This is the sensing element of a dial vacuum gauge. It is evacuated from one end, and its closed free end must move and drive a linkage.

Positions are seen from the front, from the pointer's axis, x right and y up.

- Fixed end: soldered into an obround pocket 20.2 × 4.2 mm and 2.5 mm deep. The pocket opens to the left, with its floor at (-2.5, -36). Its long side runs front to back.
- Free end: at (29.1, 12.0), pointing 65° below horizontal to the right. A cap with the same inner section laps it by 2.5 mm.
- Motion: a rivet 5.5 mm beyond the free end must travel about 2.5 mm at -1 bar, and return.
- Room: a case wall of 48.4 mm radius around the axis.
- Inside: air or nitrogen, up to 150 °C.
- Quantity: 30,000 a year.

The tube has to be a spring and a sealed vessel at once. Phosphor bronze does both and takes soft solder. A drawn flat-oval section of 20 × 4 mm leaves a 0.1 mm solder gap all round in pocket and cap.

Vacuum flattens the oval, and the coil curls tighter. With a 0.25 mm wall I estimate a curl of 1.2% of the arc, at about 82 MPa, to be confirmed on samples. An arc of 245° then turns the end by 2.9°. The rivet lies 48.4 mm from the centre of that turn, so it moves about 2.5 mm.

One bend radius of 36 mm joins the two given ends, so a single former makes it. The coil is centred 5 mm left of the axis and reaches 43 mm from it, 5.4 mm clear of the case. The tube is bent filled, so that the section keeps its shape, and then stress relieved. Straight ends of 2.5 and 3.5 mm keep the bend out of both joints.

The part in build123d (millimetres):

```python
"""Bourdon tube."""

from math import cos, radians, sin
from build123d import *

BLOCK_W = 10
POCKET_DEPTH = 2.5
TUBE_R, TUBE_ARC, TUBE_W, TUBE_H, TUBE_WALL, TUBE_TIP = 36, 245, 20, 4, 0.25, 3.5


def polar(r, angle):
    return Vector(r * cos(radians(angle)), r * sin(radians(angle)))


COIL_CENTRE = Vector(-BLOCK_W / 2, 0)
TUBE_ROOT = COIL_CENTRE + Vector(POCKET_DEPTH, -TUBE_R)
TIP_ANGLE = 270 - TUBE_ARC
TIP = COIL_CENTRE + polar(TUBE_R, TIP_ANGLE) + polar(TUBE_TIP, TIP_ANGLE - 90)

with BuildPart() as tube:
    with BuildLine() as path:
        coil = CenterArc(COIL_CENTRE, TUBE_R, 270, -TUBE_ARC)
        Line(TUBE_ROOT, coil @ 0)
        Line(coil @ 1, TIP)
    with BuildSketch(Plane(TUBE_ROOT, x_dir=(0, 0, 1), z_dir=(-1, 0, 0))):
        SlotOverall(TUBE_W, TUBE_H)
        SlotOverall(TUBE_W - 2 * TUBE_WALL, TUBE_H - 2 * TUBE_WALL, mode=Mode.SUBTRACT)
    sweep(path=path.wire())

result = tube.part
```
